Cover for the open top of a hollow tap plug, so that dirt and splashes stay out.

- Datum: the plug's flat head, 25 mm in diameter.
- A hollow stub stands on it, 22 mm in diameter and 2.4 mm high, open at the top. Round it runs a barb of 23 mm diameter, between 1.2 and 1.6 mm above the head, sloping off above and below.
- Pushed on by hand in assembly, without glue, and not meant to come off in use.
- Fingers brush it when the tap is turned, so no sharp edges.
- Wiped with ethanol and dilute bleach; -20 to 80 °C. It carries no pressure.
- Quantity: 20,000 a year.

A shallow cup closes the stub and hides the joint. It is 25.6 mm across, slightly more than the head, and 3.6 mm high, with its skirt reaching down to the head.

Inside, the 23.1 mm bore clears the barb. A bead of 22.2 mm, between 0.6 and 1.0 mm from the rim, snaps under it and laps it by 0.4 mm all round. That holds a cover with no load on it, and is shallow enough for the moulding to strip off a plain core, without slides.

PP stretches over the barb without cracking and takes the wiping fluids. The grade is an impact copolymer, since plain PP turns brittle near 0 °C and a knock in the cold could crack it. The crown is 1.2 mm thick and rests on top of the stub. The upper edge is rounded to 0.6 mm for the fingers. The gate sits on the skirt, leaving the top face clean.

The part in build123d (millimetres):

```python
"""Top disc."""

from build123d import *

DISC_D = 25.6
DISC_H = 3.6
STUB_D, STUB_H, BARB = 22, 2.4, 0.5  # the top disc snaps over it

bead, bore = STUB_D / 2 + 0.1, STUB_D / 2 + BARB + 0.05
with BuildPart() as part:
    with BuildSketch(Plane.XZ) as outline:
        Polygon((0, STUB_H), (bore, STUB_H), (bore, 1.2), (bead, 1), (bead, 0.6), (bore, 0),  # snap bead
                (DISC_D / 2, 0), (DISC_D / 2 - 0.05, DISC_H), (0, DISC_H), align=None)
        fillet(outline.vertices().group_by(Axis.Y)[-1].sort_by(Axis.X)[-1], 0.6)
    revolve(axis=Axis.Z)

result = part.part
```
